Lid of a pool robot's dry box, 3 m under water. x forward from mid-wheelbase, z from the floor, mm.
- Box: face z 138; mouth x −130.4 to −40, y ±128; cord seal 3.5 outside it; 3.5 screws at x −139.9 and −30.5 (y ±23, ±69, ±115), and y ±137.5 (x −95, −56).
- Pump motor below, NEMA 23, at (−85, 0), face z 136 under a 2 mm heat plate; its 8 mm shaft rises through two 8 × 16 × 5 seals.
- Circuit board below, z 128: 2.9 screws at (−84 ± 35, 79 ± 39).
- Cover above, underside z 158, with the pump's duct on top: three 3.5 screws through both, radius 48 about the shaft, first toward +x; window 52 × 50 at (−75, −78).
- Through that window: M8 receptacles at (−60, −86), (−60, −62), (−90, −66); M10 sensor at (−88, −92).
- M10 valve at (−117, −78), below the cover.
- 40,000 a year.

At 0.3 bar the water presses on the lid, out to the cord, with 0.03 × 97.4 × 263 = 770 N. It pushes the lid onto its seal, so what matters is stiffness. The plate is 3.5 mm thick, with a 6 mm high rim right above the cord and two cross ribs. A low rim underneath locates it in the mouth.

The material is PC-ABS V0, as it closes a space with live electronics. Moulding lets me keep every fixing hole inside the seal blind. The motor's screws end in closed bosses on top, the board's posts hang below, and the three posts for the cover stand on unbroken plate. Only the shaft and the sealed fittings pass through.

The shaft's two seals sit in a tower 10.5 mm high. The plugs must be reached through the cover's window, so a hollow plateau lifts their receptacles to z 158. At 58 × 56 mm it overlaps the window by 3 mm all round and shuts it.

The part in build123d (millimetres):

```python
"""Box lid. Carries the pump motor and the board below, the seal tower and the duct's posts above; their screw holes are blind."""

import math
from build123d import *

ADD = Mode.ADD
CUT = Mode.SUBTRACT
SIDES = (-1, 1)
DRAFT = 0.6  # least draft, degrees
SCREW = {2.9: (5.5, 2.4, 2.3, 3.2, 6), 3.5: (6.6, 2.9, 2.8, 3.9, 7), 4.2: (8, 3.5, 3.3, 4.6, 8.4)}
SUCTION_TOP = 160.5
SUCTION_WALL = 2.5
SUCTION_UNDER = SUCTION_TOP - SUCTION_WALL
PUMP_X = -85
BOX_WALL = 3
BOX_TOP = 138
BOX_REAR, BOX_FRONT, BOX_HALF, BOX_CORNER = -130.4, -40, 128, 4  # inside, at the top
FLANGE = 13.5
CORD_LINE = 3.5
SCREW_LINE = 9.5
LID_THICK = 3.5
LID_TOP = BOX_TOP + LID_THICK
LID_SCREWS = [(x, s * y) for x in (BOX_REAR - SCREW_LINE, BOX_FRONT + SCREW_LINE) for y in (23, 69, 115) for s in SIDES]
LID_SCREWS += [(x, s * (BOX_HALF + SCREW_LINE)) for x in (-95, -56) for s in SIDES]
SHAFT_D = 8
SEAL_D = 16
SEAL_WIDTH = 5
PUMP_Z = 136
PUMP_HOLES = 47.14
PUMP_PILOT = 38.1
DUCT_EAR_R = 48
DUCT_EARS = [(DUCT_EAR_R * math.cos(math.radians(a)), DUCT_EAR_R * math.sin(math.radians(a))) for a in (0, 120, 240)]
PLATEAU_AT, PLATEAU, DEPTH_PORT, VALVE_PORT = (-75, -78), (58, 56), (-88, -92), (-117, -78)
RECEPTACLES = {"charge": (-60, -86), "switch": (-60, -62), "infrared": (-90, -66)}
BOARD_AT = (-84, 79)
BOARD_Z = 128
BOARD_HOLES = [(a * 35, b * 39) for a in SIDES for b in SIDES]


def slope(length, degrees=DRAFT):
    return abs(length) * math.tan(math.radians(degrees))


def turned(profile):
    """A body of revolution about Z through (r, z) points."""
    with BuildPart() as body:
        with BuildSketch(Plane.XZ):
            Polygon(*profile, align=None)
        revolve(axis=Axis.Z)
    return body.part


def tapered(*levels):
    """A loft through rectangles (z, x0, x1, half width, corner radius)."""
    with BuildPart() as body:
        for z, x0, x1, half, corner in levels:
            with BuildSketch(Plane.XY.offset(z)), Locations(((x0 + x1) / 2, 0)):
                RectangleRounded(x1 - x0, 2 * half, corner) if corner else Rectangle(x1 - x0, 2 * half)
        loft(ruled=True)
    return body.part


def block(x0, x1, half, root, tip, corner=0.0, draft=1.0):
    """A drafted block that has these sizes at its tip and grows toward its root."""
    more = slope(tip - root, draft)
    return tapered((root, x0 - more, x1 + more, half + more, corner and corner + more), (tip, x0, x1, half, corner))


def cone(d, root, tip, draft=DRAFT):
    """A boss or core pin on Z, d across at its tip."""
    return turned([(0, root), (d / 2 + slope(tip - root, draft), root), (d / 2, tip), (0, tip)])


def bore(d, mouth, floor, lead=0.4, draft=DRAFT):
    """A cored hole on Z with a lead-in at its mouth, d across 4 mm in."""
    step, r = math.copysign(lead, floor - mouth), d / 2 + slope(4, draft)
    return turned([(0, mouth), (r + lead, mouth), (r, mouth + step), (r - slope(floor - mouth, draft), floor), (0, floor)])


def put(shape, places, mode=ADD):
    """Adds or cuts a feature at each of the places."""
    with Locations(*places):
        add(shape, mode=mode)


def box_ring(out, z0, z1, draft=0.0):
    """The outline of the box's mouth, made larger by out."""
    return block(BOX_REAR - out, BOX_FRONT + out, BOX_HALF + out, z0, z1, BOX_CORNER + out, draft)


def board_holes():
    return [(BOARD_AT[0] + x, BOARD_AT[1] + y) for x, y in BOARD_HOLES]


def pump_holes():
    return [(PUMP_X + a * PUMP_HOLES / 2, b * PUMP_HOLES / 2) for a in SIDES for b in SIDES]


def duct_posts():
    return [(PUMP_X + x, y) for x, y in DUCT_EARS]


def plateau(smaller, root, tip):
    a, b = (size / 2 - smaller for size in PLATEAU)
    return Pos(*PLATEAU_AT) * block(-a, a, b, root, tip, 7 - smaller)


seals = LID_TOP + 2 * SEAL_WIDTH + 0.5
with BuildPart() as lid:
    add(box_ring(FLANGE, BOX_TOP, LID_TOP))
    add(box_ring(CORD_LINE + 1, LID_TOP, LID_TOP + 6, 1) - box_ring(CORD_LINE - 0.8, LID_TOP, LID_TOP + 6, -1))  # stiffens it over the seal
    add(box_ring(-0.4, BOX_TOP, BOX_TOP - 2.5) - box_ring(-2.2, BOX_TOP, BOX_TOP - 2.5))  # locates it
    for y in (47, 100):
        put(block(BOX_REAR - CORD_LINE, BOX_FRONT + CORD_LINE, 0.8, LID_TOP, LID_TOP + 5), [(0, y)])
    add(plateau(0, LID_TOP, SUCTION_UNDER))
    add(plateau(BOX_WALL, BOX_TOP, SUCTION_UNDER - BOX_WALL), mode=CUT)
    put(cone(SEAL_D + 5, LID_TOP, seals), [(PUMP_X, 0)])
    put(cone(PUMP_PILOT + 4, BOX_TOP, PUMP_Z + 0.2, 0) - cone(PUMP_PILOT + 0.2, BOX_TOP, PUMP_Z, 0), [(PUMP_X, 0)])  # NEMA 23 pilot
    put(cone(SCREW[4.2][4], BOX_TOP, LID_TOP + 10), pump_holes())
    put(cone(SCREW[2.9][4], BOX_TOP, BOARD_Z), board_holes())
    put(cone(SCREW[3.5][4], LID_TOP, SUCTION_UNDER), duct_posts())
    put(bore(SEAL_D, seals, LID_TOP, 0.5) + cone(SHAFT_D + 1, BOX_TOP, LID_TOP, 0), [(PUMP_X, 0)], CUT)
    put(bore(SCREW[4.2][2], BOX_TOP, LID_TOP + 8), pump_holes(), CUT)
    put(bore(SCREW[2.9][2], BOARD_Z, BOX_TOP), board_holes(), CUT)
    put(bore(SCREW[3.5][2], SUCTION_UNDER, LID_TOP), duct_posts(), CUT)
    put(cone(SCREW[3.5][3], BOX_TOP, LID_TOP, 0), LID_SCREWS, CUT)
    put(cone(8.3, BOX_TOP, SUCTION_UNDER, 0), RECEPTACLES.values(), CUT)
    put(cone(10.3, BOX_TOP, SUCTION_UNDER, 0), [DEPTH_PORT, VALVE_PORT], CUT)

result = lid.part
```
